- Wear layer on the bow fender of a survey vessel that nudges ships and works up and down against their plating.
- It is bonded to the fender's flat outer face. Datum: that face's upper aft corner, x forward along the face.
- The fender's upper edge falls 80 per 1,000 forward and is rounded at 22. The face ends about 876 forward, at an upright nose that carries its own pad, 115 high, 96 wide and 15 thick, its top 43 below the fender's upper edge.
- The fender is skinned foam: it yields, but sharp steel cuts it.
- Contact is mostly near the upper edge.
- Sun, ozone, salt water, −10 to 40 °C.
- One on each bow, 12 a year.

Foam takes the blow, so this piece only has to take the scraping and be cheap to renew. EPDM stands sun and ozone, and a 15 mm sheet of it follows the foam as it yields. Both strips are flat, and turning one over gives the other side's outline, so a single outline cut by water jet serves both; only the bevel at the forward end, sawn afterwards, makes them a pair.

The strip is 115 high and runs parallel to the fender's falling edge, 11 below it, where ships' plating touches first. Its top 11 stand over the edge's rounding, and adhesive fills the gap of up to 3 behind them. It is about 800 long and ends flush with the nose, where the nose pad takes over. Left square to the face, the end's outer corner would stand 8 ahead of the nose and run up to 4 into the pad's edge, so the end is bevelled 32 degrees from square, which takes 9 off the outward face. The water jet cuts it square, and a bandsaw with a tilted table bevels it before the strip is glued on: pared in place, it would bring a blade against the foam's skin. The program draws the starboard strip; the port one is its mirror image, so its blank is turned over before it is bevelled. The brief's nose pad sits 32 lower than the strip's end and would leave foam bare at the nose just where contact is likeliest, so the pad's designer is asked to raise it by 32. The aft end is cut on a long slant from 70 to 210. Adhesive holds it, with no screws: their heads would score a ship's paint and their points would open the foam's skin to water. Wear life is to be found in service.

CAD program (CadQuery, mm):

```python
"""Rubbing strip, starboard; the port one is its mirror image. Origin: the lower aft corner of the fender's outer face, 447 below the brief's datum; x forward, y up, z outward."""

import math
import cadquery as cq

SIDE_T = 5
FLARE, SIDE_DATUM = 4.5, 1100
SIDE_LINE = ((-200, 835), 3, (300, (60000, -3.4), 300, (10000, -14.6), 20, (2000, -17), 1400))
FENDER_ROWS = ((0, 1345, 1690, 1785, 70), (1100, 1385, 1745, 1895, 80), (2200, 1425, 1800, 1990, 88), (3500, 1460, 1845, 2055, 90),
               (4650, 1490, 1870, 2080, 90), (5800, 1510, 1905, 2062, 85), (7000, 1530, 1915, 1995, 70))
FENDER_SEAMS = (40, 2240, 4640, 6980)
FENDER_GAP = 4
GLUE_LINE = 0.1
BOW_FENDER_T, BOW_FENDER_R, BOW_FENDER_Z, BOW_FENDER_DROP = 70, 22, 1548, 80
NOSE_LINE = ((7765, 2050), (7760, 1500), (7675, 1050))
RUBBING_T, RUBBING_H = 15, 115


def sin(degrees):
    return math.sin(math.radians(degrees))


def cos(degrees):
    return math.cos(math.radians(degrees))


def last_bend(line):
    """The centre and radius of the last bend in a strake's line, and the heading after it."""
    start, heading, runs = line
    at = cq.Vector(*start)
    for run in runs:
        if isinstance(run, tuple):
            radius, angle = run
            turn = math.copysign(radius, angle)
            centre = at + cq.Vector(-sin(heading), cos(heading)) * turn
            heading += angle
            at = centre - cq.Vector(-sin(heading), cos(heading)) * turn
        else:
            at = at + cq.Vector(cos(heading), sin(heading)) * run
    return centre, radius, heading


SIDE_PLANE = cq.Plane(origin=(0, 0, SIDE_DATUM), xDir=(1, 0, 0), normal=(0, sin(FLARE), -cos(FLARE)))


def bow_fender_plane():
    """The flat end of the side plating, from the lower aft corner of the bow fender: x forward, y up, z outward."""
    centre, radius, heading = last_bend(SIDE_LINE)
    radius += SIDE_T + GLUE_LINE
    way = SIDE_PLANE.xDir * cos(heading) + SIDE_PLANE.yDir * sin(heading)
    outward = SIDE_PLANE.yDir * cos(heading) - SIDE_PLANE.xDir * sin(heading)
    # the aft seam lies on the bend, just before the flat
    seam_heading = -math.degrees(math.asin((FENDER_SEAMS[-1] - centre.x) / radius))
    seam = radius * sin(heading - seam_heading)
    corner = SIDE_PLANE.toWorldCoords(centre) + outward * radius + way * (seam + FENDER_GAP)
    corner = corner + SIDE_PLANE.zDir * ((corner.z - BOW_FENDER_Z) / cos(FLARE))
    return cq.Plane(origin=corner, xDir=way, normal=outward)


BOW_FENDER_H, BOW_FENDER_L = FENDER_ROWS[-1][3] - BOW_FENDER_Z, 1000


def before_nose():
    """All that lies ahead of the nose, in the bow fender's frame."""
    ahead = (
        cq.Workplane("XZ", origin=(0, 500, 0))
        .polyline([*NOSE_LINE, (8500, NOSE_LINE[-1][1]), (8500, NOSE_LINE[0][1])])
        .close()
        .extrude(1000)
    )
    return cq.Workplane(obj=ahead.val().moved(bow_fender_plane().location.inverse))


def top(x):
    return BOW_FENDER_H - BOW_FENDER_R / 2 - BOW_FENDER_DROP * x / BOW_FENDER_L


pad = (
    cq.Workplane("XY")
    .polyline([(70, top(70)), (210, top(210) - RUBBING_H), (BOW_FENDER_L, top(BOW_FENDER_L) - RUBBING_H), (BOW_FENDER_L, top(BOW_FENDER_L))])
    .close()
    .extrude(RUBBING_T)
    .cut(before_nose().translate((0, 0, -BOW_FENDER_T)))  # bevels the forward end flush with the nose
)

result = pad
```
